- Closes the top of a lift-out dirt bin that works under suction. Staff open it with wet hands several times a shift.
- Datum: the bin's rim, z 0.
- The rim is 124 × 246 mm outside, with 18 mm corners and a 2.5 mm wall. Grooves in the long walls stand into the bin from 9.5 mm below the rim.
- Under the cover's middle stands a filter in one bin and a float valve in the other; both reach up to 2 mm below the rim.
- A sponge ring, 3 mm wide and 3.5 mm high, must be held at the rim and is pressed to 2.6 mm in use.
- The bin's 4 mm wire handle folds down onto the cover, 49 mm to either side of the middle.
- Suction: 4.6 kPa, which pulls the cover down with about 140 N.
- Dust, dirty water, detergent.
- Two per robot, 4,000 a year.

Suction holds the cover shut, so it needs no latch, only a good fit and a grip. I mould it in PP, which takes detergent and being dropped.

The plate matches the rim, 124 × 246 mm, and is 2.5 mm thick. Below it a thin collar, 118 × 240 mm, enters the bin with 0.5 mm to spare on each side and carries the sponge ring. It is 10 mm deep. With the sponge pressed it ends 2.1 mm above the grooves.

For the hand there is a hollow grip in the middle, 28 × 110 mm, which stands 9.5 mm above the plate. It lies well inside the places where the wire handle comes down.

As a plain strip 118 mm wide, the plate would see about 8 MPa, which PP bears, but it would bow some 6 mm. The grip's box shape stiffens the middle; how much bow is left must be tried under suction. With the sponge pressed, the plate lies 4.6 mm above the filter or the float valve, so the bow must stay under that; a plain strip's 6 mm would press on them.

The part in CadQuery (millimetres):

```python
"""Bin cover. z 0 is the plate's underside, which in use lies 2.6 mm above the bin's rim."""

import cadquery as cq

THIN_WALL = 2.5
BIN_W = 124
BIN_L = 246
BIN_DRAFT = 1.2
COVER_STEP = 2 * THIN_WALL + 1


def tub(place, w, l, r, h, draft=1, edge=0):
    """A rounded block that rises from place, narrows by draft and has its far edge rounded."""
    outline = cq.Sketch().rect(w, l).vertices().fillet(r).reset()
    block = place.placeSketch(outline).extrude(h, taper=draft)
    if edge:
        block = block.faces(">Z").edges().fillet(edge)
    return block


def handle_body(inset=0.0):
    place = cq.Workplane("XY", origin=(0, 0, -inset))
    return tub(place, 28 - 2 * inset, 110 - 2 * inset, 12 - inset, 12, 2, 5 - inset)


plate = tub(cq.Workplane("XY"), BIN_W, BIN_L, 18, THIN_WALL)
skirt = tub(
    cq.Workplane("XY").workplane(invert=True),
    BIN_W - COVER_STEP,
    BIN_L - COVER_STEP,
    18 - COVER_STEP / 2,
    10,
    BIN_DRAFT,
)
hollow = tub(
    cq.Workplane("XY", origin=(0, 0, -10)),
    BIN_W - COVER_STEP - 3.6,
    BIN_L - COVER_STEP - 3.6,
    16.2 - COVER_STEP / 2,
    10,
)

cover = (
    plate.union(skirt)
    .cut(hollow)
    .union(handle_body())
    .cut(handle_body(THIN_WALL))
)

result = cover
```
